This is the lower housing of a mower's 50 W blade motor. Heights are from its mounting face, which sits on a 2.5 mm plastic floor with a 27.1 mm hole and is sealed by a 51 × 1.5 mm O-ring; four M4 screws on a 42 mm circle come up 6 mm into the housing. It holds a lip seal of 8 × 18 × 5 mm from 0 to 5 mm and a 608 bearing, 22 mm across, from 7 to 14 mm, whose outer ring must slip in without force and is then held down on its shoulder by a spring over the upper bearing; at 19 mm it meets a ring with a 55.94 mm spigot, 2 mm long, and ten M3 screws on a 73 mm circle. If a blade is lost, the bearing sees a rotating 40 N at 3,000 rpm, with wet grass below; 20,000 a year.

The bearing and the spigot must line up, or the rotor rubs. I die-cast the bowl in A380 and turn joint face, pilot and both bores in one chucking. Aluminium also holds the screw threads and carries off the motor's heat.

The bearing seat is 22.02 mm, a sliding fit, because the bearing comes in already pressed on the spindle, and no press force may go through its balls. The fit alone won't hold the ring, though: a lost blade's 40 N turns with the shaft, and a ring with 0.02 mm of play then creeps round by up to 0.06 mm a turn and wears the aluminium. So I bond the outer ring into its seat with a thin film of retaining compound, which cures while the spring holds the ring on its shoulder. Ring and seat are wiped free of oil first, and the film stays clear of the balls and the seal's lip. A worn bearing then needs heat to come out. The seal sits below it in an 18 mm bore. That bore runs on into a short nose, 2.5 mm long, which centres the bowl in the hole of the plastic floor.

The floor is only 3.5 mm thick, too thin for the M4 screws, so four bosses rise to 12.5 mm. Their threads are blind, so water can't follow the screws into the motor. The O-ring groove lies outside them, 1.15 mm deep for the 1.5 mm cord. The side wall is just under 3 mm, and the flange is 5 mm thick for the M3 threads.

The model, in FreeCAD:

```python
"""Motor bowl."""

import FreeCAD as App
import Part
from FreeCAD import Vector
from math import cos, radians, sin, tan

WALL = 2.5
SEAT_SLIP = 0.01  # on the radius of a seat into which an outer ring slips before it is bonded, G7
MOUNT_SCREW_R = 21
MOTOR_R, MOTOR_SCREW_R, MOTOR_SCREWS = 40, 36.5, 10
MOTOR_JOINTS = (19, 23)
MOTOR_BEARINGS = (7, 56)
BOWL_FLOOR = 3.5
BOWL_BOSS = 12.5


def lean(height, draft):
    return abs(height) * tan(radians(draft))


def polar(radius, angle):
    return radius * cos(radians(angle)), radius * sin(radians(angle))


def around(radius, count, start=0):
    return [polar(radius, start + k * 360 / count) for k in range(count)]


def cone(x, y, root, tip, d, draft):
    """A round post along z, d across at its tip and wider toward its root."""
    return Part.makeCone(d / 2 + lean(tip - root, draft), d / 2, tip - root, Vector(x, y, root))


def pin(x, y, z0, z1, d):
    return Part.makeCylinder(d / 2, z1 - z0, Vector(x, y, z0))


def ring(*points):
    """A body of revolution about z, from its (radius, z) section."""
    return revolve(section(*points))


def section(*points):
    """A face to revolve, through corners (radius, z) or (radius, z, fillet)."""
    spots = [Vector(p[0], 0, p[1]) for p in points]
    bends = []
    for k, (point, spot) in enumerate(zip(points, spots)):
        radius = point[2] if len(point) > 2 else 0
        if not radius:
            bends.append((spot, spot, spot, 0))
            continue
        come = (spot - spots[k - 1]).normalize()
        go = (spots[(k + 1) % len(spots)] - spot).normalize()
        turn = come.getAngle(go)
        reach = radius * tan(turn / 2)
        middle = spot + (go - come).normalize() * (radius * (1 / cos(turn / 2) - 1))
        bends.append((spot - come * reach, middle, spot + go * reach, radius))
    edges = []
    for (start, middle, end, radius), following in zip(bends, bends[1:] + bends[:1]):
        if radius:
            edges.append(Part.Arc(start, middle, end).toShape())
        edges.append(Part.LineSegment(end, following[0]).toShape())
    return Part.Face(Part.Wire(edges))


def revolve(face):
    return face.revolve(Vector(0, 0, 0), Vector(0, 0, 1), 360)


def tapped_hole(d, core, thread, depth):
    """A blind hole from z = 0 upward, with the drill's point."""
    return ring((0, 0), (d / 2, 0), (d / 2, thread), (core / 2, thread), (core / 2, depth), (0, depth + core / 2 / tan(radians(59))))


top, seat = MOTOR_JOINTS[0], MOTOR_BEARINGS[0]
bowl = ring((9, -WALL), (13.3, -WALL), (13.45, 0), (25.2, 0), (25.3, 1.15), (27.2, 1.15), (27.3, 0), (29, 0), (30, 1), (30.5, top - 5, 1), (MOTOR_R - 0.2, top - 5), (MOTOR_R, top),
            (28.4, top), (28, top - 0.4), (28, top - 3), (27.6, top - 3), (27.1, BOWL_FLOOR + 1), (26.1, BOWL_FLOOR), (14.6, BOWL_FLOOR, 1), (14, seat + 7), (11.4, seat + 7),
            (11 + SEAT_SLIP, seat + 6.6), (11 + SEAT_SLIP, seat), (9, seat))
bowl = bowl.fuse([cone(x, y, BOWL_FLOOR, BOWL_BOSS, 8, 2) for x, y in around(MOUNT_SCREW_R, 4, 45)]).removeSplitter()
bowl = bowl.cut([tapped_hole(4, 3.3, 7.5, 8.7).translated(Vector(x, y, 0)) for x, y in around(MOUNT_SCREW_R, 4, 45)])
bowl = bowl.cut([pin(x, y, top - 5, top, 3) for x, y in around(MOTOR_SCREW_R, MOTOR_SCREWS)])

result = bowl
Part.show(result)
```
